The fixed middle section of a drone's folding spray boom also keeps the landing legs from spreading. From its middle:

- Fold joints at both ends have upright axes at ±305 mm. Each has a socket for a 20 mm round that starts 17 mm inboard of the fold axis and is 20 mm deep. A 3 mm upright dowel crosses it 28 mm inboard of that axis.
- Clamps for a 20 mm round grip it at ±223.3 mm. One upright M4 screw passes through it at each.
- A hard landing pulls the clamps apart with 180 N. At the same moment each wing bends the section downward with 5 N m at its clamp.
- Mass counts, since it flies.
- Wet with spray, rinsed daily; 150 a year.

A straight member with sockets at both ends wants plain tube, sawn and drilled. I choose 6061-T6, 20 × 1 mm, anodised: light, and stiff enough to be clamped.

The length is 2 × (305 − 17) = 576 mm, so the tube's ends meet the floors of both sockets. Upright 3.4 mm holes, 11 mm from each end, take the dowels. The slight clearance lets the dowel be set while the glue is wet.

Two 4.5 mm upright holes at ±223.3 mm take the clamp screws. They cut the top and bottom of the section just where the wings bend it. There the section modulus falls from 270 to about 189 mm³, so 5 N m gives 26 MPa. The 180 N pull bears on two 1 mm walls under a 4 mm screw: 180 / (2 × 4 × 1) = 23 MPa. Both are low for this alloy, so a thicker wall would only add mass.

CAD program (FreeCAD, mm):

```python
"""Centre boom tube."""

import FreeCAD as App
import Part
from FreeCAD import Vector
from math import radians, tan

CLEARANCE = {3: 3.4, 4: 4.5, 5: 5.5}
BOTTOM_Z = 529
KEY_HOLE = 3.4
LEG_D = 16
LEG_LEAN = 15
FOOT_D = 19
SKID_Z = FOOT_D / 2
HOOP_Y, HOOP_Z = 148, BOTTOM_Z - LEG_D / 2
SKID_Y = HOOP_Y + (HOOP_Z - SKID_Z) * tan(radians(LEG_LEAN))
BAR_Z = 240
BAR_Y = SKID_Y - (BAR_Z - SKID_Z) * tan(radians(LEG_LEAN))
BOOM_D = 20
BOOM_WALL = 1
BOOM_HALF = 305
KNUCKLE_SEAT = 17
KNUCKLE_KEY = 28


def rod(d, start, end):
    way = end - start
    return Part.makeCylinder(d / 2, way.Length, start, way)


def keyed_tube(d, wall, length, keys, sides):
    """Along x from 0, with a hole on those sides at each screw or dowel that clocks it."""
    start, end = Vector(0, 0, 0), Vector(length, 0, 0)
    tube = rod(d, start, end).cut(rod(d - 2 * wall, start, end))
    for x in keys:
        for side in sides:
            tube = tube.cut(rod(KEY_HOLE, Vector(x, 0, 0), Vector(x, 0, 0) + Vector(*side) * d))
    return tube


def boom_keys(length, ends):
    at = KNUCKLE_KEY - KNUCKLE_SEAT
    return (at, length - at)[:ends], [(0, 0, 1), (0, 0, -1)]


CENTRE_TUBE_L = 2 * (BOOM_HALF - KNUCKLE_SEAT)
CENTRE_KEYS = boom_keys(CENTRE_TUBE_L, 2)
CENTRE_SCREWS = (CENTRE_TUBE_L / 2 - BAR_Y, CENTRE_TUBE_L / 2 + BAR_Y)

tube = keyed_tube(BOOM_D, BOOM_WALL, CENTRE_TUBE_L, *CENTRE_KEYS)
for x in CENTRE_SCREWS:
    tube = tube.cut(rod(CLEARANCE[4], Vector(x, 0, -BOOM_D), Vector(x, 0, BOOM_D)))

result = tube
Part.show(result)
```
